A hinged window closes over the breaker of an indoor electrical box and has to keep out dust and splashes (IP54). Design the seal between them.

It lies on a flat seat on the cover, about 104 x 66 mm, with a collar of 77.4 x 51 standing up in the middle. The closed window's flange stops 2 mm above the seat. Its flat underside runs from 92 x 54 inside to 101 x 63 outside, on the same centre.

The window is hinged along one short side and held by a springy catch on the other. The two share the seal's push about equally, and the catch should carry no more than 16 N. The seal is compressed for years, and opened and closed often. It must stay on the cover when the window opens. 10,000 a year.

Soft closed-cell foam seals at a light push, about 30 kPa at a third of squeeze. In a 2 mm gap that asks for a 3 mm sheet.

The catch limits the width. A frame as wide as the whole flat, 4.5 mm, has 1,370 mm² and would push with 41 N, which puts over 20 N on the catch. At 3 mm wide the frame has 908 mm² and pushes with 27 N, so the catch carries 14 N. A web of 3 mm can still be cut cleanly with a steel-rule die.

The frame is 99 x 61 outside and 93 x 55 inside. That leaves 1 mm to the flat's outer edge and 0.5 mm to its inner one, so a frame stuck on slightly askew still seals. The corners are rounded, and the foam is self-adhesive on the cover's side.

CAD program (build123d, mm):

```python
"""Window gasket."""

from build123d import *

WIDTH, HEIGHT, CORNER = 170, 190, 8.5
GASKET_T = 3
SEAT_W = 104
SEAT_H = 66
SEAT_R = 8
HOOD_W = 96
HOOD_H = 58
HOOD_R = 5
HOOD_WALL = 2
CUT = Mode.SUBTRACT


def outline(inset, w=WIDTH, h=HEIGHT, r=CORNER):
    return w - 2 * inset, h - 2 * inset, r - inset


def seat_outline(inset):
    return outline(inset, SEAT_W, SEAT_H, SEAT_R)


def hood_outline(inset):
    return outline(inset, HOOD_W, HOOD_H, HOOD_R)


WINDOW_GASKET = seat_outline(2.5), hood_outline(HOOD_WALL - 0.5), GASKET_T


def gasket(outer, inner, thickness):
    with BuildPart() as part:
        with BuildSketch():
            RectangleRounded(*outer)
            RectangleRounded(*inner, mode=CUT)
        extrude(amount=thickness)
    return part.part


result = gasket(*WINDOW_GASKET)
```
